Two cable conduits leave the turning body of a welding robot at its side and swing with the arm. A bracket has to hold their glands in front of the window that they come from.

Requirements, measured from the first fixing screw:

- Two M6 screws, 122 mm apart on a level line, in a flat ledge that reaches 12 mm above them.
- Two M32 glands, 38 and 94 mm along and 46 mm up. Their hexagons are 40 mm across flats, with lock nuts behind.
- A rubber boot behind the plate reaches 30 mm above the gland centres. It keeps damp out of the window, and its mouth is open toward the plate, which has to shut it. The mouth runs from 12 mm before the first screw to 123 mm past it.
- Each conduit may pull outward with 100 N, many times an hour.
- Spatter and damp; people handle the conduits.
- 1,000 a year, without special tooling.

A flat plate with one fold does this, so it is laser cut from 3 mm mild steel, bent, tumbled to take the edges off, and powder coated.

The pull acts 46 mm above the screws: 2 × 100 N × 46 mm = 9.2 N m. Across the foot, less its two screw holes, that is under 50 MPa, which suits a load that repeats.

The plate is 146 mm wide, with straight sides from the foot to the lip, from 14 mm before the first screw to 132 mm past it. So it takes both screws and shuts the boot, whose mouth it overlaps by 2 mm at one end and 9 mm at the other. The gland holes are 32.4 mm.

The screws alone need a foot only 142 mm wide, and the gland hexagons only 114 mm above it. But a plate that narrows like that starts 6 mm past the first screw, and leaves a gap about 14 mm wide and 40 mm high through which damp and spatter reach the inside of the robot.

The top edge is folded back toward the robot by about 41 mm with an inside radius of 3 mm. This lip stiffens the plate across the glands and passes over the boot with more than 5 mm of room. The bend line lies far enough up that the gland's hexagon stays on flat metal.

The model, in CadQuery:

```python
"""Conduit bracket, drawn lying on its outer face: x runs along, y up the plate and z toward the robot. The first fixing screw is at (8, 10)."""

import math
import cadquery as cq

CLEAR = {3: 3.4, 4: 4.5, 5: 5.5, 6: 6.6, 8: 9, 10: 11}  # ISO 273

LEDGE_SCREWS = [(-130, 200), (-8, 200)]
THICK_GLAND, THIN_GLAND = (-46, 246), (-102, 246)
BRACKET_UNDER = 190

t = 3
left, right, length = -6, 140, 130  # straight sides, to shut the boot's mouth, which runs from -4 to 131
line = 92  # v of the line at which it is folded up square
radius = 3
k_factor = 0.38

bend_allowance = math.pi / 2 * (radius + k_factor * t)
root = line - bend_allowance / 2
outer = radius + t
top = outer + length - (line + bend_allowance / 2)

screws = [(-x, z - BRACKET_UNDER) for x, z in LEDGE_SCREWS]
glands = [(-x, z - BRACKET_UNDER) for x, z in (THICK_GLAND, THIN_GLAND)]

result = (
    cq.Workplane("YZ", origin=(left, 0, 0))
    .moveTo(0, 0)
    .lineTo(root, 0)
    .tangentArcPoint((outer, outer))
    .lineTo(root + outer, top)
    .lineTo(root + radius, top)
    .lineTo(root + radius, outer)
    .tangentArcPoint((-radius, -radius))
    .lineTo(0, t)
    .close()
    .extrude(right - left)
    .edges("|Z and <Y")
    .fillet(5)
    .edges("|Y and >Z")
    .fillet(4)
    .copyWorkplane(cq.Workplane("XY"))
    .pushPoints(screws)
    .circle(CLEAR[6] / 2)
    .cutBlind(t)
    .copyWorkplane(cq.Workplane("XY"))
    .pushPoints(glands)
    .circle(16.2)
    .cutBlind(t)
)
```
